Each arm carries one motor of a training quadcopter and is the part most often broken in crashes. Measure x outward from the craft's centre and z up from the lower plate.

- Root: held between plates at z = 0 and z = 20. M2.5 screws enter from above at (35.5, 0) and (61.5, ±15.5), from below at (61.5, ±9.5). They must survive repeated changes.
- Motor: seat centred at x = 241, z = 35, leaning 6 degrees inward. Four M3 x 8 screws from below, on crossed pairs of 16 and 19 mm, must reach 4 mm into the motor. Its shaft end needs a free hole, its three leads a way down.
- A carbon rod, 4 x 146 mm, is glued in as stiffener.
- A speed controller, 25 mm wide, is tied underneath; its signal lead rises at x = 51.
- Loads: 7 N upward at the motor, 0.14 N m about its axis.
- 4,000 a year, low cost.

Four thousand a year at low cost justify a mould, and glass-filled nylon gives stiffness with some toughness. Everything is shaped for a plain two-plate mould that parts along the underside.

Bending is greatest at the root, 7 N x 0.18 m = 1.26 N m, so the arm narrows from about 39 mm there to 22 mm at the waist. An 8.4 mm spine and two side rails are joined by 1.3 mm ribs. The open triangles save weight and let the cable ties through. The rod lies in a groove under the spine, open from below.

Screws go into heat-set brass inserts, because threads in nylon would wear out. Their seats are 3.5 mm for a 4.0 mm knurl.

The motor pad is 4 mm thick, which leaves 4 mm of each screw for the motor. Its holes follow the mould's pull, 6 degrees off the screws. That costs 0.4 mm across the pad, so a 3 mm screw needs 3.4 mm. The holes are drawn 3.8 mm at the height of the spine, 3 mm above the pad, but their draft narrows them to 3.7 mm at the pad's top and about 3.55 mm at its underside. That leaves the screws only about 0.1 mm: the holes must be drawn 4.1 mm before the mould is made, which keeps 3.8 mm at their narrowest. Windows between four spokes pass the leads.

The model, in CadQuery:

```python
"""Arm."""

from math import cos, radians, sin, sqrt, tan
import cadquery as cq

ROOT_H = 20  # between the plates
MOTOR_R = 241  # half the motor diagonal
SWEEP = 6  # the arms rise outward, and the motors lean with them
DRAFT = 1
NOSE_X, NOSE_W, NOSE_T = 31, 8, 4.4  # the open triangle under the top plate
ROOT_X, ROOT_END, ROOT_W = 57, 64, 40
KNEE_X = 70  # the spine starts to rise
WAIST_X, WAIST_W = 150, 23
PAD_D, PAD_T, FLARE_R = 42.5, 4, 30
SPINE_W, SPINE_RISE, RAIL_W, RIB_T = 8.4, 3, 1.8, 1.3
RIDGE_END_X, RIDGE_OUT_X, RIM_R = 215, 225, 1.1
BELLY = 8.5  # slope of the underside from the root to the waist
BRACED_X = (65, 77, 89, 101, 112)  # cross ribs of the braced cells
TRUSS_PITCH, TRUSS_BAYS = 18.6, 5
ROOT_WINDOW = ((39.5, 0), (56, -12.5), (56, 12.5))
TOP_SCREWS = ((35.5, 0), (61.5, -15.5), (61.5, 15.5))
FOOT_SCREWS = ((61.5, -9.5), (61.5, 9.5))
FOOT_IN, FOOT_OUT, FOOT_END, FOOT_WEB, GUSSET_END = 5.5, 13.4, 65, 2.4, 84
INSERT_KNURL_D, INSERT_MELT, INSERT_L, CORE_D = 4, 0.5, 4, 2.8  # M2.5 heat-set inserts, and by how much their knurl is larger than the moulded seat
INSERT_SEAT_D = INSERT_KNURL_D - INSERT_MELT
ROD_D, ROD_X, ROD_L, ROD_DEPTH = 4, 69, 146, 3.9  # carbon stiffener under the spine
PAD_BORE, PAD_HOLE_D, PAD_WINDOW_R, PAD_WINDOW_ARC = 8, 3.8, (10.5, 17.5), 62
MOTOR_HOLES = ((8, 45), (9.5, 135), (8, 225), (9.5, 315))  # 22-series motor face: M3 on 16 and 19
EDGE = 0.3  # lead-in and broken edge


def polar(r, angle):
    return r * cos(radians(angle)), r * sin(radians(angle))


def outline(points, radius):
    """A closed polygon with its corners rounded."""
    return cq.Sketch().polygon([*points, points[0]]).vertices().fillet(radius)


def hanging(z, x=0):
    """A workplane at height z, seen from below: what is extruded from it hangs down."""
    return cq.Workplane(cq.Plane(origin=(x, 0, z), xDir=(1, 0, 0), normal=(0, 0, -1)))


def sector(inner, outer, arc, radius):
    return (
        cq.Sketch()
        .arc(polar(outer, -arc / 2), (outer, 0.0), polar(outer, arc / 2))
        .segment(polar(outer, arc / 2), polar(inner, arc / 2))
        .arc(polar(inner, arc / 2), (inner, 0.0), polar(inner, -arc / 2))
        .segment(polar(inner, -arc / 2), polar(outer, -arc / 2))
        .assemble()
        .vertices()
        .fillet(radius)
    )


def spine_z(x):
    return ROOT_H + (x - KNEE_X) * tan(radians(SWEEP))


RAIL_BEND_R = SPINE_RISE / tan(radians(SWEEP)) / tan(radians(SWEEP / 2))  # the rails curve up after the spine
RIDGE_FULL_X = KNEE_X + RAIL_BEND_R * sin(radians(SWEEP))


def rail_z(x):
    return spine_z(x) - SPINE_RISE if x > RIDGE_FULL_X else ROOT_H + RAIL_BEND_R - sqrt(RAIL_BEND_R**2 - max(x - KNEE_X, 0) ** 2)


def belly_z(x):
    return rail_z(max(x, WAIST_X)) - PAD_T / cos(radians(SWEEP)) - max(WAIST_X - x, 0) * tan(radians(BELLY))


def plan_y(x):
    """Half the width of the arm's plan, which curves in from the root to the waist."""
    run, rise = WAIST_X - ROOT_END, (ROOT_W - WAIST_W) / 2
    radius = (run**2 + rise**2) / (2 * rise)
    return WAIST_W / 2 + radius - sqrt(radius**2 - max(WAIST_X - x, 0) ** 2)


def half_width(x):
    """Of the arm at the height of its rails."""
    return plan_y(x) - rail_z(x) * tan(radians(DRAFT))


ARM_END = MOTOR_R + PAD_D / 2 + 1
ARM_UNDERSIDE = ((NOSE_X - 1, ROOT_H - NOSE_T), (ROOT_X - 0.3, ROOT_H - NOSE_T), (ROOT_X, belly_z(ROOT_X)), (WAIST_X, belly_z(WAIST_X)), (ARM_END, belly_z(ARM_END)))
ALONG_ROD = cq.Plane(
    origin=(ROD_X, 0, spine_z(ROD_X) - ROD_DEPTH),
    xDir=(sin(radians(SWEEP)), 0, -cos(radians(SWEEP))),
    normal=(cos(radians(SWEEP)), 0, sin(radians(SWEEP))),
)


def arm_plan():
    flare_y = WAIST_W / 2 + FLARE_R
    flare_x = MOTOR_R - sqrt((PAD_D / 2 + FLARE_R) ** 2 - flare_y**2)
    share = PAD_D / 2 / (PAD_D / 2 + FLARE_R)
    meet = (MOTOR_R - (MOTOR_R - flare_x) * share, flare_y * share)
    middle = (ROOT_END + WAIST_X) / 2
    return (
        cq.Workplane("XY")
        .moveTo(NOSE_X, -NOSE_W / 2)
        .lineTo(ROOT_X + 1, -ROOT_W / 2)
        .lineTo(ROOT_END, -ROOT_W / 2)
        .threePointArc((middle, -plan_y(middle)), (WAIST_X, -WAIST_W / 2))
        .lineTo(flare_x, -WAIST_W / 2)
        .tangentArcPoint((meet[0], -meet[1]), relative=False)
        .threePointArc((MOTOR_R + PAD_D / 2, 0), meet)
        .tangentArcPoint((flare_x, WAIST_W / 2), relative=False)
        .lineTo(WAIST_X, WAIST_W / 2)
        .threePointArc((middle, plan_y(middle)), (ROOT_END, ROOT_W / 2))
        .lineTo(ROOT_X + 1, ROOT_W / 2)
        .lineTo(NOSE_X, NOSE_W / 2)
        .close()
    )


def on_rim(edge):
    """Along the top of the arm's flanks, outside the root."""
    points = [edge.positionAt(t) for t in (0, 0.5, 1)]
    along = [p.x for p in points]
    return all(abs(p.z - rail_z(p.x)) < 0.01 for p in points) and edge.Center().x > ROOT_END and max(along) - min(along) > 0.1


def ridge_section(x):
    """The truss slopes from the spine down to the rails."""
    foot, top, w = rail_z(x) - 0.2, spine_z(x), half_width(x) - RIM_R
    if x < KNEE_X:
        foot = top - 0.2
    if x > RIDGE_END_X:
        top, foot = foot, foot - 0.2
    points = [(-w, foot - 1), (w, foot - 1), (w, foot), (SPINE_W / 2, top), (-SPINE_W / 2, top), (-w, foot)]
    return cq.Wire.makePolygon([cq.Vector(x, y, z) for y, z in points], close=True)


def truss_triangles():
    """Between the middle lines of the ribs, on one side of the spine."""
    spine = lambda x: (x, SPINE_W / 2 - RIB_T / 2)
    rail = lambda x: (x, half_width(x) - RAIL_W + RIB_T / 2)
    cells = []
    for k, (a, b) in enumerate(zip(BRACED_X, BRACED_X[1:])):
        cells += [(spine(a), spine(b), rail(b)), (spine(a), rail(b), rail(a))] if k % 2 else [(spine(a), spine(b), rail(a)), (spine(b), rail(b), rail(a))]
    start, half = BRACED_X[-1], TRUSS_PITCH / 2
    cells.append((spine(start), rail(start + half), rail(start)))
    for k in range(TRUSS_BAYS):
        x = start + k * TRUSS_PITCH
        cells += [(spine(x), spine(x + 2 * half), rail(x + half)), (spine(x + 2 * half), rail(x + 3 * half), rail(x + half))]
    return cells


def truss_window(corners):
    """The triangle less half a rib all round, down from the level of the spine."""
    a, b, c = (cq.Vector(x, y, 0) for x, y in corners)
    sides = [(b - c).Length, (c - a).Length, (a - b).Length]
    centre = (a * sides[0] + b * sides[1] + c * sides[2]) * (1 / sum(sides))
    inner = (b - a).cross(c - a).Length / sum(sides)
    top, deep = spine_z(max(a.x, b.x, c.x)) + 0.2, 15
    levels = []
    for z, draft in ((0, 0), (-deep, deep * tan(radians(0.6 * DRAFT)))):
        points = [centre + (p - centre) * (1 - (RIB_T / 2 + draft) / inner) for p in (a, b, c)]
        levels.append(outline([(p.x, p.y) for p in points], 0.8 - draft).moved(cq.Location(cq.Vector(0, 0, z))))
    return cq.Workplane("XY", origin=(0, 0, top)).placeSketch(*levels).loft(ruled=True)


def arm_foot():
    """The foot that stands on the lower plate, with its gusset."""
    top = belly_z(GUSSET_END) + 1
    start, under_rail = ROOT_X + 0.4, (ROOT_END, (ROOT_END + GUSSET_END) / 2, GUSSET_END)
    plan = [(start, FOOT_IN), (FOOT_END, FOOT_IN), (FOOT_END, FOOT_OUT), (start + FOOT_WEB, FOOT_OUT), (start + FOOT_WEB, half_width(ROOT_END) - RAIL_W)]
    plan += [(x, half_width(x) - RAIL_W + 0.1) for x in under_rail] + [(x, half_width(x) + 0.1) for x in under_rail[::-1]] + [(start, half_width(ROOT_END) - 0.5)]
    side_view = (
        cq.Workplane("XZ")
        .moveTo(FOOT_END, 0)
        .lineTo(ROOT_X, 0)
        .lineTo(ROOT_X, belly_z(ROOT_X) + 0.5)
        .lineTo(GUSSET_END - 1, belly_z(GUSSET_END - 1) + 0.5)
        .radiusArc((FOOT_END, 0), -28)
        .close()
        .extrude(ROOT_W, both=True)
    )
    return hanging(top).polyline(plan).close().extrude(top, taper=DRAFT).intersect(side_view)


def rod_groove():
    r = ROD_D / 2 + 0.1
    end = ROD_X + ROD_L * cos(radians(SWEEP))
    ends = (
        cq.Workplane("XZ")
        .polyline([(ROD_X - 1.2, 0), (end + 1.8, 0), (end + 0.6, 2 * ROOT_H), (ROD_X, 2 * ROOT_H)])
        .close()
        .extrude(ROD_D, both=True)
    )
    return (
        cq.Workplane(ALONG_ROD)
        .workplane(offset=-3)
        .moveTo(0, r)
        .threePointArc((-r, 0), (0, -r))
        .lineTo(14, -r - 0.25)
        .lineTo(14, r + 0.25)
        .close()
        .extrude(ROD_L + 6)
        .intersect(ends)
    )


def insert_hole(depth):
    """Seat of an insert at z = 0, as moulded: a lead-in, a shoulder to stop on, and a core below it that takes the spare melt."""
    r = INSERT_SEAT_D / 2
    return (
        cq.Workplane("XZ")
        .polyline([(0, 0), (r + EDGE, 0), (r, -EDGE), (r, -INSERT_L), (CORE_D / 2, -INSERT_L), (CORE_D / 2 - 0.1, -depth), (0, -depth)])
        .close()
        .revolve(360, (0, 0, 0), (0, 1, 0))
    )


def pad_windows():
    """Windows between four spokes, along the mould's pull."""
    window = sector(*PAD_WINDOW_R, PAD_WINDOW_ARC, 1.5)
    turns = [cq.Location(cq.Vector(0, 0, 0), cq.Vector(0, 0, 1), angle) for angle in (0, 90, 180, 270)]
    return hanging(spine_z(MOTOR_R), MOTOR_R).placeSketch(*[window.moved(turn) for turn in turns]).extrude(10, taper=DRAFT)


def pad_holes():
    """The shaft's hole and the screw holes, along the mould's pull."""
    return (
        hanging(spine_z(MOTOR_R), MOTOR_R + PAD_T / 2 * sin(radians(SWEEP)))
        .circle(PAD_BORE / 2)
        .pushPoints([polar(r, -angle) for r, angle in MOTOR_HOLES])
        .circle(PAD_HOLE_D / 2)
        .extrude(10, taper=DRAFT)
    )


def make_arm():
    side_view = (
        cq.Workplane("XZ")
        .moveTo(NOSE_X - 1, ROOT_H)
        .lineTo(KNEE_X, ROOT_H)
        .tangentArcPoint((RIDGE_FULL_X, rail_z(RIDGE_FULL_X)), relative=False)
        .lineTo(ARM_END, rail_z(ARM_END))
        .polyline(ARM_UNDERSIDE[::-1], includeCurrent=True)
        .close()
        .extrude(PAD_D, both=True)
    )
    arm = arm_plan().extrude(2 * ROOT_H, taper=DRAFT).intersect(side_view)
    arm = arm.edges().filter(on_rim).fillet(RIM_R)
    ridge = cq.Solid.makeLoft([ridge_section(x) for x in (FOOT_END, *BRACED_X[1:], RIDGE_FULL_X, WAIST_X, RIDGE_END_X, RIDGE_OUT_X)], True)
    foot = arm_foot()
    arm = arm.union(cq.Workplane(obj=ridge)).union(foot).union(foot.mirror("XZ"))
    # truss
    windows = [truss_window([(x, side * y) for x, y in cell]).val() for cell in truss_triangles() for side in (1, -1)]
    arm = arm.cut(cq.Workplane(obj=cq.Compound.makeCompound(windows)))
    arm = arm.cut(hanging(ROOT_H).placeSketch(outline(ROOT_WINDOW, 1.5)).extrude(NOSE_T + 1, taper=DRAFT))
    arm = arm.cut(rod_groove())
    # the root is cored from below
    core = (
        cq.Workplane("XY", origin=(FOOT_SCREWS[0][0] + 1, 0, belly_z(ROOT_X) - 1))
        .placeSketch(cq.Sketch().rect(6, 2 * FOOT_IN - 0.8).vertices().fillet(1))
        .extrude(ROOT_H - 2.5 - belly_z(ROOT_X) + 1, taper=DRAFT)
    )
    arm = arm.cut(core)
    # insert seats
    for x, y in TOP_SCREWS:
        arm = arm.cut(insert_hole(10).translate((x, y, ROOT_H)))
    for x, y in FOOT_SCREWS:
        arm = arm.cut(insert_hole(ROOT_H - 2.5).rotate((0, 0, 0), (1, 0, 0), 180).translate((x, y, 0)))
    return arm.cut(pad_windows()).cut(pad_holes())


result = make_arm()
```
